Drummers sit on this cushion for hours while both thighs rise and fall. It is glued to a flat board 15 mm thick and covered with 1 mm stretch cloth.

Heights are from the board's underside, positions from the post's axis with x to the rear. The plan has corners at (-241, 0), (-66, ±276), (84, ±236) and (180, ±143) mm, rounded by 60, 130, 140 and 150 mm. The seat's top should lie 125 to 140 mm up in the middle. Each thigh crosses the front side near (-126, ±182), and there the edge should be no higher than 75 mm.

It bears 1,870 N and mustn't let the player feel the board. The whole stool is heavy, so save material where it does no work. We make 8,000 a year.

I mould it in polyurethane, because the top curves both ways and cutting it from block would waste foam and labour. 

The top is a gentle crown, about 133 mm high at most, less a smooth hollow for each thigh. At the front sides the hollow takes away about 63 mm and brings the edge down to about 65 mm. The upper rim is rounded by 15 mm, so that no edge presses on the legs and the cloth lies smoothly.

From below I core it with 16 round hollows on a 70 mm pitch. They are 48 mm across at the board and taper by 6 mm, so the foam pulls off the mould. Their depth follows the surface, from 45 to 72 mm, and leaves about 45 mm of foam over their centres, and 35 mm at the rims nearest the thighs. Together they save about 1.7 litres. How firm the foam must be has to be found by sitting on it.

CAD program (FreeCAD, mm):

```python
"""Seat foam."""

from math import exp, hypot

import FreeCAD as App
import Part
from FreeCAD import Vector

SEAT_H = 134
CROWN = 7
SHOULDER_R = 15
SEAT_CORNERS = [(-241, 0, 60), (-66, 276, 130), (84, 236, 140), (180, 143, 150)]  # x, y, radius
HOLLOW, HOLLOW_X, HOLLOW_Y, HOLLOW_W = 68, -158, 202, 132  # under each thigh
BOARD_T, HEM = 15, 20
CORE_D, CORE_PITCH, CORE_X, CORE_COVER = 48, 70, 30, 45  # hollows in the foam's underside, and the foam left over them
NOSE = Vector(*SEAT_CORNERS[0][:2])


def crest(x, y):
    """The height of the foam: a crown, less a hollow under each thigh."""
    hollows = sum(exp(-(hypot(x - HOLLOW_X, y - side * HOLLOW_Y) / HOLLOW_W) ** 2) for side in (1, -1))
    return SEAT_H - CROWN * (hypot(x, y) / NOSE.Length) ** 2 - HOLLOW * hollows


def seat_blank():
    """The seat's outline, standing on the board."""
    corners = SEAT_CORNERS + [(x, -y, r) for x, y, r in SEAT_CORNERS[:0:-1]]
    points = [Vector(x, y, BOARD_T) for x, y, r in corners[::-1]]
    outline = Part.makePolygon(points + points[:1])
    blank = Part.Face(outline).extrude(Vector(0, 0, SEAT_H))
    for x, y, r in corners:
        middle = Vector(x, y, BOARD_T + SEAT_H / 2)
        corner = min(blank.Edges, key=lambda e: e.CenterOfMass.distanceToPoint(middle))
        blank = blank.makeFillet(r, [corner])
    return blank


def saddle():
    """A block whose top is the saddle's surface."""
    sections = []
    for y in range(-270, 271, 45):
        points = [Vector(x, y, crest(x, y)) for x in range(-250, 201, 45)]
        top = Part.BSplineCurve()
        top.interpolate(points)
        sides = Part.makePolygon([points[-1], Vector(200, y, -2 * HEM), Vector(-250, y, -2 * HEM), points[0]])
        sections.append(Part.Wire([top.toShape()] + sides.Edges))
    return Part.makeLoft(sections, True, False, False, 8)  # solid, not ruled, not closed, degree up to 8


foam = seat_blank().common(saddle()).removeSplitter()
top_face = max(foam.Faces, key=lambda f: f.CenterOfMass.z)
foam = foam.makeFillet(SHOULDER_R, top_face.Edges)

for i in range(4):
    for j in range(4):
        x, y = (i - 1.5) * CORE_PITCH + CORE_X, (j - 1.5) * CORE_PITCH
        core = Part.makeCone(
            CORE_D / 2,
            CORE_D / 2 - 3,
            round(crest(x, y)) - BOARD_T - CORE_COVER,
            Vector(x, y, BOARD_T),
        )
        foam = foam.cut(core)

result = foam
Part.show(result)
```
